Two iron posts on a robot's base face each other, 128 mm apart. Between them slides a steel block, the end stop of the robot's first joint, with a rubber-like pad at each end of its travel. I need the part that carries the two pads and keeps the block from being lifted out. Measure from midway between the posts. Both have a 16 mm reamed hole on one line: through the right post, from 64 to 90 mm, and blind in the left, from 64 to 80 mm. The pads have a 15.4 mm bore and the block a 17 mm one. The posts take the blow through the pads, and the block's foot runs in a channel, with 0.1 mm of play each side, that keeps it from twisting, so this part sees only the pads' weight and friction. It is splashed with water. A fitter must get it out from the right to change pads. 300 a year.

With the blow taken elsewhere, a plain rod will do. I turn it from C45 and zinc it against the splashing.

It goes in from the right and must slide through the first post, the pads and the block. So most of its length is 15.92 mm thick, 0.08 under the holes. Only the last 23 mm, which stays in the right post, is 16.04 mm and presses in. In the block's 17 mm bore the rod keeps about 0.5 mm of play all round, so the block can't lean on it.

The rod is 167 mm long. It reaches 14 mm into the left post and ends 2 mm before the bottom of the blind hole; on the right it lies 1 mm inside the post's face. Nothing is left to grip there, so that end has an M8 thread, 12 mm deep, for a puller.

The model, in CadQuery:

```python
"""Stop rod."""

import math
import cadquery as cq

POINT = 140  # drill point angle


def point_of(d):
    return d / 2 / math.tan(math.radians(POINT / 2))


POST_INSIDE = 64
POST_OUTSIDE = 90
ROD = 16
ROD_ENDS, ROD_RUN, ROD_HEAD = (12 - POST_OUTSIDE, POST_OUTSIDE - 1), ROD / 2 - 0.04, ROD / 2 + 0.02  # its head is pressed into the right post; z runs to the right from midway between the posts
ROD_PROFILE = [
    (0, ROD_ENDS[0]),
    (ROD_RUN - 1, ROD_ENDS[0]),
    (ROD_RUN, ROD_ENDS[0] + 1),
    (ROD_RUN, POST_INSIDE + 1),
    (ROD_HEAD, POST_INSIDE + 2),
    (ROD_HEAD, ROD_ENDS[1] - 0.5),
    (ROD_HEAD - 0.5, ROD_ENDS[1]),
    (0, ROD_ENDS[1]),
]

# thread for a puller
THREAD, PITCH, TAP_DRILL = 8, 1.25, 6.8
THREAD_FLOOR = ROD_ENDS[1] - 12
DRILL_FLOOR = THREAD_FLOOR - 2 * PITCH
ROD_THREAD = [
    (0, ROD_ENDS[1] + 0.5),
    (THREAD / 2, ROD_ENDS[1] + 0.5),
    (THREAD / 2, THREAD_FLOOR),
    (TAP_DRILL / 2, THREAD_FLOOR),
    (TAP_DRILL / 2, DRILL_FLOOR),
    (0, DRILL_FLOOR - point_of(TAP_DRILL)),
]

rod = cq.Workplane("XZ").polyline(ROD_PROFILE).close().revolve(360, (0, 0), (0, 1))
thread = cq.Workplane("XZ").polyline(ROD_THREAD).close().revolve(360, (0, 0), (0, 1))

result = rod.cut(thread)
```
